Between a servo's motor and its slower gears, one free-running part must reduce 5:1 from the motor and drive the next wheel at 3.9:1, passing up to 6.8 mN m at stall and turning at 4,700 rpm without load. It turns on a fixed Ø1 mm steel pin and rests on a Ø2.8 mm pad at z 0, with the housing floor at z −0.2; the motor's 10-tooth pinion (module 0.2, Ø2.48 mm) is 5.77 mm to one side at z −0.2 to 1.2, and the driven 39-tooth wheel (module 0.25, Ø9.84 mm) is 6.02 mm to the other at z 0.9 to 1.8, around a Ø1.4 mm shaft. Both meshes have 25° pressure angle, another gear on the pin rests on this one at z 2.0, side walls stand 5.04 mm from the axis, and the air is damp; yearly need: 300,000.

The ratios give a 50-tooth wheel and a 10-tooth pinion. They are one acetal moulding, so no joint between them can slip, and damp hardly changes the fine mesh.

The wheel is 0.7 mm thick, which leaves 0.2 mm under the driven wheel. At 4.9 mm tip radius it clears the side walls by 0.14 mm and the neighbouring shaft by 0.42 mm.

The pinion rises to z 2.0. It covers the driven wheel's full face, and its end carries the gear above. Its root leaves 0.53 mm of wall around the bore.

The bore is 1.03 mm, and 0.03 mm of play is small enough to matter. The mould's core pin is therefore lapped after the first shots.

The gate sits in a dimple 0.3 mm deep, 2.4 mm from the axis. That is outside the pad, and the gate's pip cannot touch the floor.

The model, in CadQuery:

```python
"""First gear."""

from math import acos, atan2, cos, hypot, pi, radians, sin, sqrt, tan
import cadquery as cq

COVER_H = 5.5
MIDDLE_H = 10.4
GATE_D = 0.7
MODULES, PRESSURE_ANGLE = [0.2, 0.25, 0.35, 0.4], 25
PINION_TEETH, WHEEL_TEETH = [10, 10, 8, 7], [50, 39, 28, 23]
PINION_R, WHEEL_R = [1.24, 1.59, 1.81, 1.88], [4.9, 4.92, 4.8, 4.9]  # over the tips
PINION_SHIFTS = [0.2, 0.45, 0.2, 0.3]  # each wheel takes the shift that closes its mesh at the tight centres
TIGHT_CENTRES = [5.75, 6, 6, 6]
FACES = [0.7, 0.9, 2, 4.4]  # face widths of the four wheels
THINNING = 0.03  # of each tooth, in modules
ROOT_CLEARANCES, ROOT_FULLNESS = [0.05, 0.03, 0.05, 0.05], 0.9  # under the mate's tip, and the weight of the elliptic fillet there
RUN_PLAY = 0.03
WHEEL_GAP = 0.2
BORE_LEAD_IN = 0.1
GEAR_GATE_R, GEAR_DIMPLE_DEPTHS = [2.4, 3.4, 2.2, 3.4], [0.3, 0.3, 0.3, 0.1]  # each wheel's gate lies in a dimple of its underside
PIN_D = 1
SEAM_Z = COVER_H + MIDDLE_H
GEAR_Z = [SEAM_Z + sum(FACES[:k]) + (k + 1) * WHEEL_GAP for k in range(4)]  # undersides of the wheels


def polar(radius, angle):
    return radius * cos(angle), radius * sin(angle)


def involute(angle):
    return tan(angle) - angle


def gear_plan(stage, is_wheel, first_tooth):
    """Involute teeth; below the mate's last contact each root is one elliptic fillet. One tooth stands at the angle first_tooth."""
    module, alpha, centres = MODULES[stage], radians(PRESSURE_ANGLE), TIGHT_CENTRES[stage]
    all_teeth = PINION_TEETH[stage] + WHEEL_TEETH[stage]
    working = acos(module * all_teeth / 2 * cos(alpha) / centres)
    teeth, tip, mate_tip, shift = PINION_TEETH[stage], PINION_R[stage], WHEEL_R[stage], PINION_SHIFTS[stage]
    if is_wheel:
        teeth, tip, mate_tip = WHEEL_TEETH[stage], mate_tip, tip
        shift = (involute(working) - involute(alpha)) * all_teeth / (2 * tan(alpha)) - shift
    base = module * teeth / 2 * cos(alpha)
    mate_base = centres * cos(working) - base
    foot = hypot(base, max(centres * sin(working) - sqrt(mate_tip ** 2 - mate_base ** 2), 0))
    root = centres - mate_tip - ROOT_CLEARANCES[stage]
    radii = [foot + (tip - foot) * (k / 5) ** 1.5 for k in range(6)]

    def half(radius):
        # rounding must not take the ratio past 1 at the base circle
        return (pi / 2 + 2 * shift * tan(alpha) - THINNING) / teeth + involute(alpha) - involute(acos(min(base / radius, 1)))

    # The fillet's corner lies where the flank's tangent meets the root's
    gap = pi / teeth
    flank_angle = half(foot) - acos(min(base / foot, 1))
    start, flank, outward = cq.Vector(*polar(foot, half(foot))), cq.Vector(*polar(1, flank_angle)), cq.Vector(*polar(1, gap))
    corner = start + flank * ((root - start.dot(outward)) / flank.dot(outward))

    def fillet_point(t):
        """Radius and angle of a point of the fillet, from the flank (0) to the middle of the gap (1)."""
        a, b, c = (1 - t) ** 2, 2 * t * (1 - t) * ROOT_FULLNESS, t ** 2
        point = (start * a + corner * b + outward * (root * c)) * (1 / (a + b + c))
        return point.Length, atan2(point.y, point.x)

    # Radii and angles of the curves from one tip to the next
    falling = [(r, half(r)) for r in reversed(radii)]
    rising = [(r, 2 * gap - half(r)) for r in radii]
    fillet = [fillet_point(k / 8) for k in range(9)]
    fillet += [(r, 2 * gap - angle) for r, angle in reversed(fillet[:-1])]

    turn = radians(first_tooth)
    plan = cq.Workplane("XY").moveTo(*polar(tip, turn - half(tip)))
    for k in range(teeth):
        turn = radians(first_tooth) + 2 * gap * k
        plan = (
            plan.threePointArc(polar(tip, turn), polar(tip, turn + half(tip)))
            .spline([polar(r, turn + angle) for r, angle in falling])
            .spline(
                [polar(r, turn + angle) for r, angle in fillet],
                tangents=[polar(1, turn + flank_angle + pi), polar(1, turn + 2 * gap - flank_angle)],
            )
            .spline([polar(r, turn + angle) for r, angle in rising])
        )
    return plan.close()


def pinion_plan(stage, toward):
    """The pinion of a stage, with a tooth toward its wheel."""
    return gear_plan(stage, False, toward)


def wheel_plan(stage, toward):
    """The wheel of a stage, with a gap toward its pinion."""
    return gear_plan(stage, True, toward + 180 / WHEEL_TEETH[stage])


def mouth(diameter, size):
    """The cone that cuts a 45 degree lead-in at a bore which opens downward."""
    return cq.Workplane(obj=cq.Solid.makeCone(diameter / 2 + size, diameter / 2, size))


def gate_dimple(stage):
    """It keeps the gate's pip clear of what lies under the wheel."""
    return (
        cq.Workplane("XY")
        .center(GEAR_GATE_R[stage], 0)
        .circle(GATE_D / 2 + 2 * BORE_LEAD_IN)
        .extrude(GEAR_DIMPLE_DEPTHS[stage])
    )


stage = 0
wheel_toward = 180
pinion_toward = 0
height = GEAR_Z[2] - GEAR_Z[0]
shaft_d = PIN_D

bore = shaft_d + RUN_PLAY
result = (
    wheel_plan(stage, wheel_toward)
    .extrude(FACES[stage])
    .union(pinion_plan(stage + 1, pinion_toward).extrude(height))
    .cut(cq.Workplane("XY").circle(bore / 2).extrude(height))
    .cut(mouth(bore, BORE_LEAD_IN))
    .cut(gate_dimple(stage))
)
```
